The carriage joins two crossed axes of a pick-and-place head; 25 a year. Datum: midway between two guide blocks, on their tops; x right, y rear, z up, mm.

**Below:** blocks 32 wide, centred at x ±50, M3 threads 25 square. They run in a trough open from y -17 to 53, with its rim at z 25.5. A motor, 110 x 32, hangs with its top at z 27.5, centred at (0, 35), M5 at x ±48; its rod, 12 in diameter, runs out of both ends along x, with its axis at z 4.5. Stops strike at x -65 (y 39, z 17.5) and x 79 (y 0, z 12.5), up to 1 kN.

**Above, at z 35.5:** a crosswise guide block at (15, 16), M3 25 square; a crosswise motor at (-18, 53), M5 at ±48 in y. Both are screwed from below. Also a buffer holder, M5 at (45, -2) and (45, 46); a cable-chain foot, M4 at (70, -10) and (90, -10); a cable clamp, M4 at (-55, 100).

The arm tips the carriage with 10 N·m.

The two levels leave 8 mm for a plate, and 27.5 mm of height down to the guide blocks. I mill both from one 6061 blank: a plate 179 x 132 x 8 mm with two bosses underneath, each 32 mm wide like its block. One piece avoids a joint between crossed axes.

The M3 screws to the lower blocks are sunk deep from the top, leaving 21.5 mm under the head, so 25 mm screws reach. The bosses stand 60 mm apart, which leaves room to drive the upper block's four screws from below. At 25 mm spacing, 10 N·m puts about 200 N on each of those.

The motors' M5 screws are countersunk, so nothing stands proud where the other axis passes.

The right boss is 3 mm longer than the left and meets its stop directly. On the left the stop lies beside the boss, so a small lug, 9 mm thick and 15 mm deep, meets it. At 1 kN, 10 mm below the plate, it sees about 37 MPa.

CAD program (build123d, mm):

```python
"""Cross carriage."""

import math
from functools import cache
from build123d import *

UP = (0, 0, 1)
DOWN = (0, 0, -1)
PITCH = {3: 0.5, 4: 0.7, 5: 0.8, 6: 1, 8: 1.25, 10: 1.5, 12: 1.75, 16: 2}
CORE = {3: 2.5, 4: 3.3, 5: 4.2, 6: 5, 8: 6.8, 10: 8.5, 12: 10.2, 16: 14}
CLEAR = {3: 3.4, 4: 4.5, 5: 5.5, 6: 6.6, 8: 9, 10: 11, 12: 13.5, 16: 17.5}
COUNTERBORE = {3: 6, 4: 8, 5: 10, 6: 11, 8: 14}
SUNK_HEAD = 2.24  # ISO 10642, times the thread's diameter
DRILL_POINT = math.tan(math.radians(31))  # 118 degrees
BAR_T = 16
BLOCK_L = 58.8
BLOCK_W = 32
BLOCK_TOP = 16
BLOCK_SCREWS, BLOCK_GRIP = [(x, y) for x in (-12.5, 12.5) for y in (-12.5, 12.5)], 21.5
SLIDE_TOP = 41
BRACKET_T = 12
SHORT_TOP = 1100
X4 = 360
TOOL_4 = -78
REACH_4 = (-64, 136)
TRAY_T = 9.53
BED_FLOOR = 15
CROSS_RAIL_Y, CROSS_BLOCKS, CROSS_MOTOR = 106, (295, 395), (345, 141)
BOSSES, STRIKER, CARRIAGE_CLAMP = ((273, 317), (377, 424)), (280, 289, 135, 155, 15), (290, 206)
CARRIAGE, CARRIAGE_Z, CARRIAGE_T = (271, 450, 84, 216), 1168, 8
STATOR = (110, 32, 39)
STATOR_SCREWS = (-48, 48)
FREE_RUN = 2
BUFFER_STROKE = 8
BUFFER_X = 30
BUFFER_SCREWS = (104, 152)
REACH_OVER = FREE_RUN + BUFFER_STROKE
RAM_L = 280
RAM_EAR = 10
RAM_MOTOR_X = -33
TOOL_PLATE_T = 8
TURN_W = 38
CHAIN_X = 425
CHAIN_ENDS = (85, 45)
CHAIN_SCREWS = (-10, 10)
BED_Z = SHORT_TOP + TRAY_T
RAM_Y = TOOL_4 + TURN_W / 2 + TOOL_PLATE_T + SLIDE_TOP + BAR_T + BRACKET_T
RAM_BLOCK_Y = RAM_Y + RAM_L - REACH_4[1] - REACH_OVER - math.ceil(BLOCK_L / 2)
RAM_MOTOR_Y = RAM_Y + RAM_EAR - REACH_4[0] + REACH_OVER + FREE_RUN + STATOR[0] / 2


def block(x0, x1, y0, y1, z0, z1, mode=Mode.ADD):
    with Locations(((x0 + x1) / 2, (y0 + y1) / 2, (z0 + z1) / 2)):
        Box(abs(x1 - x0), abs(y1 - y0), abs(z1 - z0), mode=mode)


def turned(profile, points=((0, 0, 0),), way=UP, mode=Mode.ADD):
    """Revolves an outline of (diameter, distance along way) at each point."""
    corners = [p for k, p in enumerate(profile) if p != profile[k - 1]]
    solid = Solid.revolve(Face(Wire.make_polygon([(d / 2, 0, z) for d, z in corners])), 360, Axis.Z)
    add([Plane(p, z_dir=way).location * solid for p in points], mode=mode)


def holes(profile, points, way):
    if points:
        turned([(0, 0), *profile, (0, profile[-1][1])], points, way, Mode.SUBTRACT)


def tapped(size, depth, points, way):
    """A blind thread, with the tap drill two pitches deeper."""
    floor = depth + 2 * PITCH[size]
    holes([(size, 0), (size, depth), (CORE[size], depth), (CORE[size], floor), (0, floor + CORE[size] / 2 * DRILL_POINT)], points, way)


def counterbored(size, depth, grip, points, way):
    holes([(COUNTERBORE[size], 0), (COUNTERBORE[size], depth - grip), (CLEAR[size], depth - grip), (CLEAR[size], depth)], points, way)


def countersunk(size, depth, points, way):
    head = SUNK_HEAD * size
    holes([(head, 0), (CLEAR[size], (head - CLEAR[size]) / 2), (CLEAR[size], depth)], points, way)


def outline(corners):
    """A face through (x, y) or (x, y, radius) corners."""
    face = Face(Wire.make_polygon([c[:2] for c in corners]))
    for x, y, radius in (c for c in corners if len(c) == 3):
        face = face.fillet_2d(radius, [face.vertices().sort_by_distance((x, y, 0))[0]])
    return face


def rounded(x0, x1, y0, y1, radius):
    return outline([(x0, y0, radius), (x1, y0, radius), (x1, y1, radius), (x0, y1, radius)])


def along_z(face, z0, z1, mode=Mode.ADD):
    extrude(Plane.XY.offset(z0) * face, z1 - z0, dir=UP, mode=mode)


BOSS_H = CARRIAGE_Z - BED_Z - BED_FLOOR - BLOCK_TOP
CROSS_SCREWS = [(middle + x, CROSS_RAIL_Y + y) for middle in CROSS_BLOCKS for x, y in BLOCK_SCREWS]
CHAIN_FOOT_SCREWS = [(CHAIN_X + x, CHAIN_ENDS[0] + 11) for x in CHAIN_SCREWS]


@cache
def make_cross_carriage():
    """The brief's datum lies at (345, 106, -27.47) here. z = 0 is the plate's underside; the two bosses below it stand on the guide blocks, and the striker meets the left stop."""
    x0, x1, y0, y1 = CARRIAGE
    with BuildPart() as part:
        along_z(rounded(x0, x1, y0, y1, 4), 0, CARRIAGE_T)
        for boss in BOSSES:
            block(*boss, CROSS_RAIL_Y - BLOCK_W / 2, CROSS_RAIL_Y + BLOCK_W / 2, -BOSS_H, 0)
        block(*STRIKER[:4], -STRIKER[4], 0)
        counterbored(3, BOSS_H + CARRIAGE_T, BLOCK_GRIP, [(*p, CARRIAGE_T) for p in CROSS_SCREWS], DOWN)
        counterbored(3, CARRIAGE_T, 4.5, [(X4 + x, RAM_BLOCK_Y + y, 0) for x, y in BLOCK_SCREWS], UP)
        countersunk(5, CARRIAGE_T, [(CROSS_MOTOR[0] + x, CROSS_MOTOR[1], CARRIAGE_T) for x in STATOR_SCREWS], DOWN)
        countersunk(5, CARRIAGE_T, [(X4 + RAM_MOTOR_X, RAM_MOTOR_Y + y, 0) for y in STATOR_SCREWS], UP)
        tapped(4, 12, [(*p, CARRIAGE_T) for p in (*CHAIN_FOOT_SCREWS, CARRIAGE_CLAMP)], DOWN)
        tapped(5, 10, [(X4 + BUFFER_X, y, CARRIAGE_T) for y in BUFFER_SCREWS], DOWN)
    return part.part


result = make_cross_carriage()
```
